- Job: hold the fixed end of a slide loader's traverse screw, and its motor.
- Datum: x along the screw towards the motor, y rearward from its axis, z up from the base. Axis at z 42.
- Bearing pair 26 across, x -0.6 to 15.4, clamped by a cap with four M3 screws on a 25 square.
- Coupling 25 across, x 23.5 to 43.5; its clamp screws are reached from the front.
- NEMA 23 motor, face at x 47: pilot 38.1, M4 on a 47.14 square.
- Base: M5 screws from below at x 9 and 38, y ±22; 3 mm pins, 5 high, at x 23.5, y ±22.
- On the carriage's side, z 8: buffer with M4 stud at y -10; sensor with M3 screws at y 4.5 and 15.5.
- Cover screw M3 from above at x 4, y -4.
- Room: y -30.5 to 31, z to 74.
- Thrust 400 N either way. Dry laboratory. 25 a year.

Bearings and motor must share one axis, so I make one block instead of two brackets: 6061, milled, 47 x 60 x 72 mm.

The bearing seat is 15.4 mm deep for a 16 mm pair. The pair stands 0.6 mm proud, so the cap clamps the rings and not the block. The motor's pilot bore comes from the other end and leaves a 3 mm web, opened to 21 mm for the screw. Thrust towards the motor presses the outer ring on this web, which is held at radius 13. The cap presses on it too: its four M3 screws at 0.3 N m give about 0.3 / (0.2 x 0.003) = 500 N each, 2000 N in all. Together, 2400 N / (2π x 13 x 3) gives 9.8 MPa in shear, low for 6061.

A window of 21 x 26 mm in the front wall reaches the coupling's screws. The M5 holes in the foot, drilled 13.5 mm deep, end 2.9 mm below the motor's lower threads. The pin holes are a slip fit, so the block lifts off and returns to its place.

The part in FreeCAD (millimetres):

```python
"""Drive block."""

import FreeCAD as App
import Part
from FreeCAD import Vector

RIGHT, UP = Vector(1, 0, 0), Vector(0, 0, 1)
LEFT = Vector(-1, 0, 0)
DOWN = Vector(0, 0, -1)


def mid(width, centre=0):
    return centre - width / 2, centre + width / 2


def grid(xs, ys, zs):
    """Every point with one of these x, y and z."""
    xs, ys, zs = (v if isinstance(v, (tuple, list)) else [v] for v in (xs, ys, zs))
    return [Vector(x, y, z) for x in xs for y in ys for z in zs]


def shifted(points, by):
    return [p + by for p in points]


PITCH = {2: 0.4, 2.5: 0.45, 3: 0.5, 4: 0.7, 5: 0.8, 6: 1, 8: 1.25}
CORE = {2: 1.6, 2.5: 2.05, 3: 2.5, 4: 3.3, 5: 4.2, 6: 5, 8: 6.8}
BEARINGS = {"6000": (10, 15.1, 26, 8), "6900": (10, 13.8, 22, 6), "695": (5, 7.6, 13, 4)}  # bore, inner ring, outside, width
DOWEL_D, DOWEL_L, LEAD_IN, RUN, TIGHT = 3, 10, 0.5, 0.05, 0.02
NEMA23 = dict(frame=57, length=41, pilot=(38.1, 1.6), square=47.14, screw=4, shaft=(6.35, 13.5), encoder=(30, 11))
BASE_T = 16
RAIL_Z = 7
RAILS = [Vector(227.5, 40, RAIL_Z), Vector(222, 164, RAIL_Z)]
SENSOR_PITCH = 11
SCREW_Y = RAILS[1].y
SCREW_H = 42
DRIVE_AT, DRIVE_L, DRIVE_W, DRIVE_H = Vector(429, SCREW_Y, BASE_T), 47, 60, 72
DRIVE_FIX, DRIVE_DOWELS = grid((9, 38), mid(44), 0), grid(23.5, mid(44), 0)
DRIVE_STOP_AT, DRIVE_STOP = Vector(0, -10, 8), (10, 8, 4, 10)  # meets the carriage before anything meets the cover
FAR_LIMIT = Vector(0, 10, 8)  # the limit sensor of the right-hand end
FAR_LIMIT_HOLES = shifted(grid(0, mid(SENSOR_PITCH), 0), FAR_LIMIT)
PRELOAD = 0.6  # the fixed pair stands proud, so that the cap clamps the narrowest one; its screws take 0.3 N m and thread lock
CAP_BORE = 21
CAP_SQUARE = 25
WING_SCREW = DRIVE_AT + Vector(4, -4, DRIVE_H)


def drill(shape, points, way, d, depth):
    """Holes into the face that looks this way."""
    return shape.cut([Part.makeCylinder(d / 2, depth, p, way * -1) for p in points])


def sink(shape, points, way, d, down_to):
    return shape.cut([Part.makeCone(d / 2, down_to / 2, (d - down_to) / 2, p, way * -1) for p in points])


def tap(shape, points, way, size, depth):
    shape = drill(shape, points, way, size, depth)
    return drill(shape, points, way, CORE[size], depth + 2.5 * PITCH[size])


def seat(shape, points, way, d, depth, lead=LEAD_IN):
    """A reamed or bored seat with its lead-in."""
    shape = drill(shape, points, way, d, depth)
    return sink(shape, points, way, d + 2 * lead, d)


def dowel_seat(shape, points, way, depth=DOWEL_L / 2 + 1.5, slip=False):
    """Pins are tight in one piece and slip into the other."""
    return seat(shape, points, way, DOWEL_D + (2 * TIGHT if slip else -TIGHT), depth, 0.3)


pocket = 2 * BEARINGS["6000"][3] - PRELOAD
part = Part.makeBox(DRIVE_L, DRIVE_W, DRIVE_H, Vector(0, -DRIVE_W / 2, 0))
part = seat(part, [Vector(0, 0, SCREW_H)], LEFT, BEARINGS["6000"][2], pocket)
part = drill(part, [Vector(0, 0, SCREW_H)], LEFT, CAP_BORE, DRIVE_L)
part = seat(part, [Vector(DRIVE_L, 0, SCREW_H)], RIGHT, NEMA23["pilot"][0] + RUN, DRIVE_L - pocket - 3)  # NEMA 23 face

# window for the coupling's screws, behind the lower cover
window = Part.makeBox(43 - 22, DRIVE_W / 2 - 12, 26, Vector(22, -DRIVE_W / 2, SCREW_H - 26 / 2))
window = window.makeFillet(4.5, [e for e in window.Edges if e.BoundBox.YLength > 1])
part = part.cut(window)

part = tap(part, [DRIVE_STOP_AT], LEFT, DRIVE_STOP[2], DRIVE_STOP[3] + 1.5)
part = tap(part, FAR_LIMIT_HOLES, LEFT, 3, 6)
part = tap(part, [WING_SCREW - DRIVE_AT], UP, 3, 6)
part = tap(part, grid(0, mid(CAP_SQUARE), mid(CAP_SQUARE, SCREW_H)), LEFT, 3, 8)
part = tap(part, grid(DRIVE_L, mid(NEMA23["square"]), mid(NEMA23["square"], SCREW_H)), RIGHT, 4, 9)
part = tap(part, DRIVE_FIX, DOWN, 5, 11.5)
part = dowel_seat(part, DRIVE_DOWELS, DOWN, slip=True)

result = part.removeSplitter()
Part.show(result)
```
